A cabinet door has a bought quarter-turn latch, and this is the piece behind it that catches the doorway's edge.

From the latch spindle's axis, the edge of the doorway is 26 mm away. The panel there is 1.5 mm thick, and its back face is level with the spindle's shoulder. Behind that shoulder the spindle has a 7 mm square, 3 mm long, with an M5 thread in its end for a screw and its head. Turned by 90°, the piece must let the door go.

A foam seal and a hand pulling at the door put up to 80 N on it, toward the spindle's end. It lives in a dry cabinet, and is turned a few times a day. 60 a year.

This can stay a flat laser-cut piece: the panel's back face and the spindle's shoulder are level, so no crank is needed. Plate of 3 mm fills the square's length, and the screw head holds it.

The square hole is 7.2 mm, loose enough to push on by hand. The body is 18 wide with round ends and reaches 39 mm from the axis, 13 past the doorway's edge. Turned upright it is only 9 mm wide to that side, well clear of the edge 26 away.

The weak section is beside the hole, where 10.8 mm of width remains. With 80 N at the very tip the stress is 80 x 35.4 / 16.2 = 175 MPa, under the 235 that S235 stands. Zinc plating is enough in a dry cabinet.

The model, in build123d:

```python
"""Latch tongue."""

import math
from build123d import *

X, Y, Z = Vector(1, 0, 0), Vector(0, 1, 0), Vector(0, 0, 1)
CUT = Mode.SUBTRACT
BRACKET_T = 3
DOORWAY = (266, 760, 1655)
LATCH_U = 240


def outline(points):
    """A face through (u, v) corners; a third number rounds the corner, or chamfers it if negative."""
    points = [p for k, p in enumerate(points) if p[:2] != points[k - 1][:2]]
    corners, runs = [Vector(p[0], p[1]) for p in points], []
    for k, (p, here) in enumerate(zip(points, corners)):
        back, on = (corners[k - 1] - here).normalized(), (corners[(k + 1) % len(points)] - here).normalized()
        r, half = (p[2] if len(p) > 2 else 0), math.radians(back.get_angle(on)) / 2
        leg = r / math.tan(half) if r > 0 else -r
        crown = [here + (back + on).normalized() * (r / math.sin(half) - r)] if r > 0 else []
        runs.append([here + back * leg, *crown, here + on * leg] if r else [here])
    edges = []
    for run, following in zip(runs, runs[1:] + runs[:1]):
        if len(run) > 1:
            edges.append(Edge.make_three_point_arc(*run) if len(run) == 3 else Edge.make_line(*run))
        if (following[0] - run[-1]).length > 1e-6:
            edges.append(Edge.make_line(run[-1], following[0]))
    return Face(Wire(edges))


def rect(u0, u1, v0, v1, r=0):
    return outline([(u0, v0, r), (u1, v0, r), (u1, v1, r), (u0, v1, r)])


def centred(w, h, r=0, u=0, v=0):
    return rect(u - w / 2, u + w / 2, v - h / 2, v + h / 2, r)


def slot(a, b, w):
    along = (Vector(b) - Vector(a)).normalized() * (w / 2)
    side = Z.cross(along)
    return outline([(p.X, p.Y, w / 2) for p in (Vector(a) - along - side, Vector(b) + along - side, Vector(b) + along + side, Vector(a) - along + side)])


def pad(sketch, axis, start, end, mode=Mode.ADD):
    """Extrudes faces along X (drawn in y, z), Y (drawn in x, z) or Z (drawn in x, y)."""
    plane = Plane.YZ if axis == X else Plane.XZ if axis == Y else Plane.XY
    plane = Plane(axis * min(start, end), plane.x_dir, plane.z_dir)
    extrude([plane * face for face in (sketch if isinstance(sketch, list) else [sketch])], abs(end - start), dir=axis, mode=mode)


with BuildPart() as tongue:
    pad(slot((0, 0), (DOORWAY[0] - LATCH_U + 4, 0), 18), Z, -BRACKET_T, 0)
    pad(centred(7.2, 7.2), Z, -BRACKET_T, 0, CUT)

result = tongue.part
```
